This is the fixed foot of a machine tending arm, between its travelling carriage and its slewing reducer, in coolant mist; 200 a year. From the middle of the underside, x forward and z up, the carriage offers M16 threads on a 290 mm square and two 10 mm dowels, 10 mm high, at ±(114, 158), whose spacing scatters by 0.1 mm; the reducer's 190 mm spigot lands at z 225 with nine M12 threads on a 150 mm circle round a 66 mm cable tube; a 200 × 166 mm connector panel closes the rear at x −156, z 118; and a stop plate stands in front at x 160, with M12 screws at y ±27 and 16 mm dowels at y 0, all at z 96 and 166. The panel takes ten M5 screws, at y ±30 and ±90 on z 45 and 191, and at y ±90 on z 118. The cable tube's flange is held under the roof, at z 200, by four M5 screws on an 80 mm circle. A 247 mm floor plate closes the box from below at z 39, with twelve M4 screws on a 237 mm circle. Spent grease leaves the reducer's face 72 mm from the axis, 260° round from x, and needs a way out to an M10 plug on the right side. Slewing peaks at 2.3 kN m and tilting at 3 kN m, and a crash pushes the stop sideways with 31 kN at z 269.

A hollow box with faces on several sides suits a sand casting round one core, and 200 a year pays for the pattern. Cast iron is stiff and cheap, and weight does no harm this low.

The walls are 13 mm thick. The roof is 25 mm, because the reducer's screws pull on it. Tilting is worst across the corners, where the screws stand 0.41 m apart: it puts 3,000 / 0.41 = 7.3 kN on one M16 screw, which is little for that size, and the foot keeps 22 mm under the heads. The underside is relieved between the corners, so it sits on four pads round the screws.

Two round dowel holes would not fit every carriage. One is reamed to 10.03 mm. The other is a slot 10.05 mm wide and 12.05 mm long that points at the first, so it takes up the spacing and still fixes the angle. Behind the stop's screws and dowels the core leaves a solid block for the crash load. The core forms the faces for panel and stop without draft, and they are milled to x −156 and 160. A core that reached those planes would leave nothing to mill, so it ends 3 mm outside them, at x −159 and 163. The pads stand out 9 mm at their foot, because draft takes up to 5.7 mm of that by their tops. Below z 72, under the stop plate, the cast face stays.

The part in FreeCAD (millimetres):

```python
"""Base."""

import math
import FreeCAD as App
import Part
from FreeCAD import Vector

X, Y, Z = Vector(1, 0, 0), Vector(0, 1, 0), Vector(0, 0, 1)
# pitch, drill, clear, sink: ISO 261, ISO 273 and ISO 4762
METRIC = {4: (0.7, 3.3, 4.5, 7.5), 5: (0.8, 4.2, 5.5, 9.5), 10: (1.5, 8.5, 11, 18), 12: (1.75, 10.2, 13.5, 20),
          16: (2, 14, 17.5, 28)}


def on(point, way):
    """The placement at a point that faces one of the six ways."""
    x = Y if abs(way.x) > 0.5 else X
    return App.Placement(point, App.Rotation(x, way.cross(x), way, "ZXY"))


def ring(z, d, count, first=0):
    return [App.Rotation(Z, first + 360 * k / count).multVec(Vector(d / 2, 0, z)) for k in range(count)]


def grid(xs, ys, zs):
    return [Vector(x, y, z) for x in xs for y in ys for z in zs]


def both(half, middle=0):
    return middle - half, middle + half


def row(pitch, count):
    return [pitch * (k - (count - 1) / 2) for k in range(count)]


def oblong(w, h, r, u=0, v=0):
    return [(u + i * w / 2, v + j * h / 2, r) for i, j in ((-1, -1), (1, -1), (1, 1), (-1, 1))]


def drilled(points, way, d, depth, size=0, tap=0, flat=False):
    """Holes from points, against way; threaded to size as deep as tap."""
    r = d / 2
    point = 0 if flat else r / math.tan(math.radians(59))
    wall = [(size / 2, 0), (size / 2, -tap), (r, -tap)] if size else [(r, 0)]
    if depth > tap:
        wall.append((r, -depth))
    tool = spun([(0, 0)] + wall + [(0, -depth - point)])
    return [tool.transformed(on(p, way).toMatrix()) for p in points]


def tapped(bolts, through=0):
    points, way, size, length, grip = bolts
    pitch, drill, clear, sink = METRIC[size]
    tap = through or math.ceil(length - grip + 1.5 * pitch)
    return drilled(points, way, drill, through or tap + math.ceil(2.5 * pitch), size, tap)


def cleared(bolts):
    points, way, size, length, grip = bolts
    pitch, drill, clear, sink = METRIC[size]
    return drilled([p + way * grip for p in points], way, clear, grip)


def sunk(bolts, depth):
    points, way, size, length, grip = bolts
    pitch, drill, clear, sink = METRIC[size]
    return drilled([p + way * (grip + depth) for p in points], way, sink, depth, flat=True)


def seat(floor, mouth, d, lead=0):
    """A round pocket on the z axis; lead: chamfer of a fit."""
    r, height = d / 2, abs(mouth - floor)
    top = height + 1
    rim = [(r, height - lead), (r + lead, height), (r + lead, top)] if lead else [(r, top)]
    tool = spun([(0, 0), (r, 0)] + rim + [(0, top)])
    return [tool.transformed(on(Z * floor, Z if mouth > floor else Z * -1).toMatrix())]


def reamed(pins):
    """The undersize holes that dowels are pressed into; they stand out by their grip."""
    points, way, size, length, grip = pins
    return drilled(points, way, size - (0.03 if size > 6 else 0.02), length - grip + 2)


def milled(point, way, w, h, height):
    """A milled face, by its middle."""
    return [prism(on(point, way), oblong(w, h, CUTTER_R), height + 1)]


STOCK, DRAFT, LEAD, PILOT = 3, 1.5, 0.5, 4  # machining stock, draft, lead-in chamfer, depth of a pilot
CUTTER_R = 8  # inside corners of milled faces
SHEET = 3.04
GASKET = 0.8
PANEL_CONTACT_T = 0.6
CORD = 2
GROOVE = 0.8 * CORD
GREASE_WAY = 8  # grease passes a reducer along its three cranks, and leaves by a hole in the output face
FOOT, FOOT_T, BASE_TOP, BASE_WALL = 343, 22, 225, 13
BASE_OUTLINE = [(-150, -140, 50), (160, -140, 62), (160, 140, 62), (-150, 140, 50)]
BASE_CEILING, ARCH_W, ARCH_H, RELIEF_W, RELIEF_H = 200, 160, 30, 200, 6
PANEL_X, PANEL_Z, PANEL_W, PANEL_H, WINDOW_W, WINDOW_H = -156, 118, 200, 166, 160, 126
J1_CARRIER_D = 190
J1_BORE = 66
PANEL_T = 4.76
# bolts and pins: points, way, size, length, grip; points lie on the tapped face; way leads to the heads, which bear grip further on
BASE_BOLTS = (grid(both(145), both(145), [0]), Z, 16, 40, FOOT_T)
J1_CARRIER_BOLTS = (ring(BASE_TOP, 150, 9), Z * -1, 12, 40, BASE_TOP - BASE_CEILING)
TUBE_BOLTS = (ring(BASE_CEILING, 80, 4, 45), Z * -1, 5, 16, 6)
PANEL_COLUMNS, PAD_STOCK = row(60, 4), 9  # how far the pads for the panel and the stop stand out at their foot, before core and mill take them back
PANEL_BOLTS = (grid([PANEL_X], PANEL_COLUMNS, both(73, PANEL_Z)) + grid([PANEL_X], PANEL_COLUMNS[::3], [PANEL_Z]), X * -1, 5, 16,
               PANEL_T + GASKET + PANEL_CONTACT_T)
BASE_PINS, BASE_PIN_D, BASE_PIN_GRIP = [Vector(114, 158, 0) * side for side in (-1, 1)], 10, 10
SLOT_PLAY, SLOT_RUN, SLOT_DEPTH = 0.05, 1, BASE_PIN_GRIP + 2  # across the slot; along it, each way
FLOOR_Z, FLOOR_D, FLOOR_HOLE, FLOOR_RIM = 39, 247, 226, 12  # a gasketed plate above the arch closes the room behind the connector panel
FLOOR_BOLTS = (ring(FLOOR_Z, 237, 12, 15), Z * -1, 4, 12, SHEET + GASKET)
J1_CRANK, OUTLET_Z = App.Rotation(Z, 260).multVec(Vector(72, 0, BASE_TOP)), 210
J1_OUTLET = ([Vector(J1_CRANK.x, -129, OUTLET_Z)], Y * -1, 10, 8, 0)
STOP_R = 160
STOP_T = 31.75
STOP_FOOT = 84
STOP_Z = (76, 186)
J1_STOP_BOLTS = (grid([STOP_R], both(27), (96, 166)), X, 12, 55, STOP_T)
J1_STOP_PINS = (grid([STOP_R], [0], (96, 166)), X, 16, 50, 26)


def polygon(corners):
    """A face from corners (u, v) or (u, v, radius)."""
    turns = []
    for before, here, after in zip(corners[-1:] + corners[:-1], corners, corners[1:] + corners[:1]):
        p = Vector(here[0], here[1], 0)
        if len(here) > 2:
            r = here[2]
            a = (Vector(before[0], before[1], 0) - p).normalize()
            b = (Vector(after[0], after[1], 0) - p).normalize()
            half = a.getAngle(b) / 2
            run = r / math.tan(half)
            middle = p + (a + b).normalize() * (r / math.sin(half) - r)
            turns.append((p + a * run, middle, p + b * run))
        else:
            turns.append((p,))
    edges = []
    for here, after in zip(turns, turns[1:] + turns[:1]):
        if len(here) > 1:
            edges.append(Part.Arc(*here).toShape())
        edges.append(Part.LineSegment(here[-1], after[0]).toShape())
    return Part.Face(Part.Wire(edges))


def grown(corners, by):
    """An anticlockwise outline, moved outward."""
    out = []
    for before, here, after in zip(corners[-1:] + corners[:-1], corners, corners[1:] + corners[:1]):
        a, b = [Vector(q[1] - p[1], p[0] - q[0], 0).normalize() for p, q in ((before, here), (here, after))]
        shift = (a + b) * (by / (1 + a.dot(b)))
        out.append((here[0] + shift.x, here[1] + shift.y, max(here[2] + math.copysign(1, a.cross(b).z) * by, 1)))
    return out


def slab(z, corners, height, edge):
    """An outline drawn up from z, with draft and a rounded top."""
    top = grown(corners, -height * math.tan(math.radians(DRAFT)))
    block = Part.makeLoft([polygon(corners).OuterWire.translated(Z * z),
                           polygon(top).OuterWire.translated(Z * (z + height))], True, True)
    return block.makeFillet(edge, [e for e in block.Edges if e.BoundBox.ZMin > z + height - 0.01])


def prism(place, corners, height):
    solid = polygon(corners).extrude(Z * height)
    solid.Placement = place
    return solid


def brick(xs, ys, zs):
    return Part.makeBox(xs[1] - xs[0], ys[1] - ys[0], zs[1] - zs[0], Vector(xs[0], ys[0], zs[0]))


def spun(profile):
    """A profile (radius, z) revolved about z."""
    return polygon(profile).rotated(Vector(0, 0, 0), X, 90).revolve(Vector(0, 0, 0), Z, 360)


def boss(d, start, end, edge=3):
    """A drafted boss on the z axis, d across at its end."""
    return spun([(0, start), (d / 2 + abs(end - start) * math.tan(math.radians(2)), start), (d / 2, end, edge), (0, end)])


def base_skin():
    foot_h = FOOT_T + 2 * STOCK - 1
    skin = slab(-STOCK, BASE_OUTLINE, BASE_TOP, 14)
    skin = skin.fuse(slab(-STOCK, oblong(FOOT, FOOT, 28), foot_h, 4)).removeSplitter()
    foot_top = [f for f in skin.Faces if abs(f.CenterOfMass.z - (foot_h - STOCK)) < 0.01][0]
    skin = skin.makeFillet(5, min(foot_top.Wires, key=lambda w: w.Length).Edges)
    return skin.multiFuse([
        slab(-STOCK, oblong(60, PANEL_W + 16, 12, PANEL_X + 21), PANEL_Z + PANEL_H / 2 + 8, 4),  # pad for the connector panel
        slab(-STOCK, oblong(50, STOP_FOOT + 22, 12, STOP_R - 16), BASE_TOP - 6, 4),  # rib that carries the J1 stop
        boss(J1_CARRIER_D + 26, BASE_TOP - 10, BASE_TOP + PILOT + STOCK),
    ]).removeSplitter()


def base_room():
    room = slab(-STOCK - 30, grown(BASE_OUTLINE, 1 - BASE_WALL), BASE_CEILING + 30, 14)
    room = room.cut(brick((STOP_R - 38, STOP_R), both(STOP_FOOT / 2), (STOP_Z[0], BASE_TOP)))  # metal behind the stop's screws
    rim = Part.makeCylinder(FOOT, FLOOR_RIM + STOCK, Z * (FLOOR_Z - STOCK))
    rim = rim.cut(Part.makeCylinder(FLOOR_HOLE / 2, FLOOR_RIM + STOCK, Z * (FLOOR_Z - STOCK)))
    room = room.cut(rim)  # rim for the floor plate
    return room.multiFuse([
        boss(52, BASE_CEILING - 20, BASE_TOP + 30),
        prism(on(Vector(-120, 0, PANEL_Z), X * -1), oblong(WINDOW_W, WINDOW_H, 14), 60),
        prism(on(Vector(-FOOT / 2 - 10, 0, 0), X), oblong(ARCH_W, 2 * ARCH_H, 10), FOOT + 20),
        prism(on(Vector(0, FOOT / 2 + 10, 0), Y * -1), oblong(RELIEF_W, 30, 4, 0, RELIEF_H - 15), FOOT + 20),
        # the core forms the faces for the panel and the stop without draft, and leaves stock on them
        brick((PANEL_X - 24, PANEL_X - STOCK), both(PANEL_W / 2 + 12), (ARCH_H - 2, BASE_TOP)),
        brick((STOP_R + STOCK, STOP_R + 20), both(STOP_FOOT / 2 + 16), (ARCH_H - 2, BASE_TOP)),
    ]).removeSplitter()


# a through hole, drilled from its other end
BASE_PIN_HOLE = drilled([BASE_PINS[0] - Z], Z * -1, BASE_PIN_D + 0.03, FOOT_T + STOCK + 2)
SLOT_W = BASE_PIN_D + SLOT_PLAY
BASE_PIN_SLOT = [prism(App.Placement(BASE_PINS[1] - Z, App.Rotation(X, BASE_PINS[1])),
                       oblong(2 * SLOT_RUN + SLOT_W, SLOT_W, SLOT_W / 2 - 0.01), SLOT_DEPTH + 1)]
BASE_HOLDING = drilled(grid(both(70), both(158), [FOOT_T + STOCK]), Z, 9, FOOT_T + 2 * STOCK)  # holds the casting on the mill
STOP_HOLDING = drilled([p + X * PAD_STOCK for p in J1_STOP_BOLTS[0]], X, 9, 48)  # drilled on through, to hold the casting on its side
STOP_FACE = milled(Vector(STOP_R, 0, (STOP_Z[0] + BASE_TOP) / 2), X, STOP_FOOT + 42, BASE_TOP - STOP_Z[0] + 8, PAD_STOCK)
BASE_CUTS = [
    milled(Vector(0, 0, 0), Z * -1, FOOT + 10, FOOT + 10, STOCK),
    seat(BASE_CEILING, BASE_CEILING - STOCK, 186),
    cleared(J1_CARRIER_BOLTS),
    tapped(TUBE_BOLTS),
    seat(FLOOR_Z, FLOOR_Z - STOCK, FLOOR_D + 2),
    tapped(FLOOR_BOLTS, FLOOR_RIM),
    seat(BASE_TOP + PILOT, BASE_TOP + PILOT + STOCK, 226),
    seat(BASE_TOP, BASE_TOP + PILOT, J1_CARRIER_D, LEAD),
    seat(BASE_TOP + 1, BASE_CEILING, J1_BORE, 1),
    sunk(BASE_BOLTS, STOCK),
    BASE_PIN_HOLE,
    BASE_PIN_SLOT,
    milled(Vector(PANEL_X, 0, PANEL_Z + 4), X * -1, PANEL_W + 36, PANEL_H + 22, PAD_STOCK),
    drilled([J1_CRANK], Z, 13.5, GROOVE, flat=True),  # for the O-ring round a grease way that crosses a joint face
    drilled([J1_CRANK], Z, GREASE_WAY, BASE_TOP - OUTLET_Z),
    sunk(J1_OUTLET, 7),
    drilled(J1_OUTLET[0], Y * -1, METRIC[10][1], round(J1_CRANK.y - J1_OUTLET[0][0].y) + 2, 10, 15),
]
BASE_JIG_HOLES = [cleared(BASE_BOLTS), tapped(PANEL_BOLTS), tapped(J1_STOP_BOLTS), reamed(J1_STOP_PINS)]

base = base_skin().cut(base_room())
for tools in [BASE_HOLDING, STOP_HOLDING] + BASE_CUTS + [STOP_FACE] + BASE_JIG_HOLES:
    base = base.cut(tools)

result = base.removeSplitter()
Part.show(result)
```
